This plate closes the lower side of a plasma source, which lies on it on the bench (164 N). Inner parts stand on one plane. On it, x starts 13 mm outside the end panel and y on the centre line.

- M5 threads at (77.5, 71), (77.5, -43), (314, 71) and (331, -67) hold the plate. Domed plugs, 19 mm across and 5 mm deep, hide the screws.
- A 2 mm tray has M3 nuts at (143, ±46).
- Screw heads, 8.5 mm across, stand 5 mm out of the plane at (208, -76) and (266, 76).
- Cover edges, 2 mm thick, end 0.35 mm short of the plane and need holding sideways. One is a U: x 13 to 138, y ±103.5, with its ends turned in along x 138 to y ±80. The rest follow (138, -95), (309, -95), (383, -49), (383, 95), (138, 95).

Room outward is 8 mm. Touchable metal is earthed. We need 400 a year.

The plate has to locate loose cover edges, take four screws and lie flat under 164 N. I mill it from 6061-T6 plate, 9.5 mm thick, because pockets then need no tooling at 400 a year. It is powder coated, with bare metal under the screws for earthing.

- A recess 1.5 mm deep surrounds the rear covers and gives tray and supports one common floor. A groove 3 mm wide takes the U-shaped cover. Both leave 0.5 mm beside the sheet, whose edges enter by 1.15 mm.
- The four 5.5 mm screw holes have 19 mm counterbores, 5 mm deep, for the plugs. That leaves 3 mm under each head.
- Two blind seats, 9 mm across and 5.3 mm deep, take the projecting heads and guide the plate on. The outside stays closed by 2.7 mm.
- The tray holes are countersunk, so that nothing stands proud of the face that the unit lies on.

The outer edges are rounded R2.

The part in OpenSCAD (millimetres):

```openscad
// Lower side plate.

$fn = 96;

LENGTH = 400;
HEIGHT = 219;
PLATE_T = 9.5;
EDGE_R = 2;
NOSE_R = 170;
NOSE_Y = -41;
NOSE_ANGLE = 52;
CORNER_R = 3;
// corners [x, y, radius], counterclockwise
PLATE_OUTLINE = [
    [0, -HEIGHT / 2, CORNER_R],
    [LENGTH - (HEIGHT / 2 + NOSE_Y) / tan(NOSE_ANGLE), -HEIGHT / 2, NOSE_R],
    [LENGTH, NOSE_Y, CORNER_R],
    [LENGTH, HEIGHT / 2, CORNER_R],
    [0, HEIGHT / 2, CORNER_R]
];
// the U-shaped cover stands in a groove, the others in a recess
FLOOR = 8;
RECESS_PLAY = 0.5;
PLATE_SCREWS = [[77.5, 71], [77.5, -43], [314, 71], [331, -67]];  // into the M5 threads that hold the plate
CLEAR_3 = 3.4;
CLEAR_5 = 5.5;
PLUG_D = 19;
PLUG_DEPTH = 5;
// the projecting screw heads guide the plate on
HEAD_SEAT_D = 9;
HEAD_SEAT_DEPTH = 5.3;
SHEET = 2;
BEND_R = 2;
PANEL_X = 13;
STEP_X = 138;
FACET_X = 309;
END_X = 383;
FACET_ANGLE = 32;
CONTROL_Y = 103.5;
COVER_Y = 95;
OUTLET_X = 198.5;
LEG_PITCH = 77;
PORT_OFFSET = 9.5;
INLET_X = OUTLET_X + LEG_PITCH;
FRONT_BAR = OUTLET_X + PORT_OFFSET;
REAR_BAR = INLET_X - PORT_OFFSET;
FACET_Y = (END_X - FACET_X) * tan(FACET_ANGLE) - COVER_Y;
GROOVE_OUTLINE = [
    [STEP_X, CONTROL_Y], [PANEL_X, CONTROL_Y],
    [PANEL_X, -CONTROL_Y], [STEP_X, -CONTROL_Y]
];
RECESS_OUTLINE = [
    [FACET_X, -COVER_Y], [END_X, FACET_Y], [END_X, COVER_Y],
    [PANEL_X + CONTROL_Y - COVER_Y, COVER_Y],
    [PANEL_X + CONTROL_Y - COVER_Y, -COVER_Y]
];
BAR_SCREW_Y = -76;
HEAD_SEATS = [[FRONT_BAR, BAR_SCREW_Y], [REAR_BAR, -BAR_SCREW_Y]];
TRAY_SCREWS = [[143, -46], [143, 46]];
SINK_D = 6.8;
eps = 0.01;

function unit(v) = v / norm(v);
function xy(p) = [p[0], p[1]];

module drill(places, d, z0, z1) {
    for (p = places)
        translate([p[0], p[1], z0])
            cylinder(d = d, h = z1 - z0);
}

// An outline with bent-sheet corners, grown by some play.
module rounded(points, grow = 0) {
    r = BEND_R + SHEET;
    offset(r = r + grow)
        offset(delta = -r)
            polygon(points);
}

// Half the section of a disc with rounded edges.
module edge_profile(r) {
    intersection() {
        square([r, PLATE_T]);
        hull() {
            square([r - EDGE_R, PLATE_T]);
            for (z = [EDGE_R, PLATE_T - EDGE_R])
                translate([r - EDGE_R, z])
                    circle(EDGE_R, $fn = 96);
        }
    }
}

// The wedge of a round-edged disc that fills corner p between its neighbours.
module corner(before, p, after) {
    r = p[2];
    u = unit(xy(before) - xy(p));
    v = unit(xy(after) - xy(p));
    centre = xy(p) + unit(u + v) * r / sqrt((1 - u * v) / 2);
    translate([centre[0], centre[1], 0])
        rotate([0, 0, atan2(u[0], -u[1])])
            rotate_extrude(angle = 180 - acos(u * v), $fn = max(96, 4 * r))
                edge_profile(r);
}

module blank() {
    n = len(PLATE_OUTLINE);
    hull()
        for (i = [0 : n - 1])
            corner(PLATE_OUTLINE[(i + n - 1) % n], PLATE_OUTLINE[i], PLATE_OUTLINE[(i + 1) % n]);
}

// The outer face lies at z = 0.
difference() {
    blank();

    // recess and groove for the covers
    translate([0, 0, FLOOR])
        linear_extrude(PLATE_T - FLOOR + eps)
            union() {
                rounded(RECESS_OUTLINE, RECESS_PLAY);
                difference() {
                    rounded(GROOVE_OUTLINE, RECESS_PLAY);
                    rounded(GROOVE_OUTLINE, -SHEET - RECESS_PLAY);
                }
            }

    // plugged plate screws
    drill(PLATE_SCREWS, PLUG_D, -eps, PLUG_DEPTH);
    drill(PLATE_SCREWS, CLEAR_5, -eps, PLATE_T);

    // seats for the projecting screw heads
    drill(HEAD_SEATS, HEAD_SEAT_D, FLOOR - HEAD_SEAT_DEPTH, PLATE_T);

    // countersunk tray screws
    drill(TRAY_SCREWS, CLEAR_3, -eps, PLATE_T);
    for (p = TRAY_SCREWS)
        translate([p[0], p[1], -eps])
            cylinder(r1 = SINK_D / 2 + eps, r2 = CLEAR_3 / 2, h = (SINK_D - CLEAR_3) / 2 + eps);
}
```
